- Covers the colour-changing lamp in a toy robot's chest: dark when the lamp is off, glowing when it is lit.
- Datum: the flat seat on the inside of the chest wall, 16.8 mm across. Forward is positive.
- The hole through the chest wall is 14.5 mm across. A trim ring with a 14.5 mm bore continues it and ends at +5.2 mm.
- The lamp stands on the same axis, 5 mm across, with its tip at +5.5 mm. Its board lies at −4.6 mm.
- The lens should stand proud of the ring, so that the light shows from the side.
- It goes in from inside the chest. A child will press and pick at it, and it must not come out forward.
- Indoor use. 100,000 a year.

The lens has to pass light, hide an unlit lamp and take knocks, so it is smoked polycarbonate, injection moulded.

A flange 17 mm across and 1.2 mm thick bears on the seat from behind, so no pull from the front can draw the lens out. It is cemented there. A push inward loads only the cement, which makes that the joint to test.

The barrel is 14.2 mm across, leaving about 0.15 mm a side in the hole and the ring. It narrows by 0.2 mm toward the front for draft. The dome rises to +8.7 mm, 3.5 mm beyond the ring.

The inside is hollowed to a wall of about 1.2 mm, so the part cools evenly. The hollow reaches +7.5 mm, which leaves 2 mm over the lamp's tip. The gate is on the flange, where the chest hides it.

The model, in build123d:

```python
"""Chest lens. A smoked dome along z, from the face of its flange that bears on the chest."""

import math
from build123d import *

def box(u0, u1, v0, v1, r=0):
    return [(u0, v0, r), (u1, v0, r), (u1, v1, r), (u0, v1, r)]


CHEST_RING_Y = -34
LENS_D = 14.2
LENS_SEAT_Y = -28.8


def outline(corners, grow=0.0):
    """A face from corners (u, v) or (u, v, radius), grown outward. A radius that has no room shrinks to fit."""
    given, count = [Vector(c[0], c[1]) for c in corners], len(corners)
    hand = math.copysign(1, sum(a.cross(b).Z for a, b in zip(given, given[1:] + given[:1])))
    ways = [((p - given[k - 1]).normalized(), (given[(k + 1) % count] - p).normalized()) for k, p in enumerate(given)]
    points = [p + Vector(a.Y + b.Y, -a.X - b.X) * (hand * grow / (1 + a.dot(b))) for p, (a, b) in zip(given, ways)]
    halves = [math.acos(min(a.dot(b), 1)) / 2 for a, b in ways]
    radii = [max(c[2] + grow * math.copysign(1, hand * a.cross(b).Z), 0.2) if len(c) > 2 and c[2] else 0 for c, (a, b) in zip(corners, ways)]
    wants = [r * math.tan(half) for r, half in zip(radii, halves)]
    shares = [0.94 * (points[k] - points[k - 1]).length / (wants[k] + wants[k - 1] + 1e-9) for k in range(count)]
    stops, edges = [], []
    for k, (p, (a, b), half) in enumerate(zip(points, ways, halves)):
        leg = wants[k] * min(1, shares[k], shares[(k + 1) % count])
        stops.append((p - a * leg, p + b * leg, p + (b - a).normalized() * leg * math.tan(half / 2) if leg else None))
    for (start, end, middle), (following, _, _) in zip(stops, stops[1:] + stops[:1]):
        edges += [Edge.make_three_point_arc(start, middle, end)] if middle is not None else []
        edges.append(Edge.make_line(end, following))
    face = Face(Wire(edges))
    return face if face.normal_at().Z > 0 else -face


def turned(profile, origin, way, seam, inset=0.0):
    """The profile (along, radius) or (along, radius, corner radius), from axis to axis, revolved; it starts in the direction seam."""
    whole = [*profile, *((a, -r, *corner) for a, r, *corner in reversed(profile[1:-1]))]
    face = (outline(whole, -inset) & outline(box(-300, 300, 0, 300))).faces()[0]
    return Solid.revolve(Plane(origin, way, Vector(way).cross(Vector(seam))) * face, 360, Axis(origin, way))


r, top = LENS_D / 2, LENS_SEAT_Y - CHEST_RING_Y
with BuildPart() as lens:
    add(turned([(-1.2, 0), (-1.2, r + 1.4), (0, r + 1.4), (0, r), (top, r - 0.1), (top + 3.3, r - 3.2, 7), (top + 3.5, 0)], (0, 0, 0), (0, 0, 1), (0, 1, 0)))
    add(turned([(-2, 0), (-2, r - 1.2), (top - 0.5, r - 1.4), (top + 2.1, r - 3.8, 5.8), (top + 2.3, 0)], (0, 0, 0), (0, 0, 1), (0, 1, 0)), mode=Mode.SUBTRACT)

result = lens.part
```
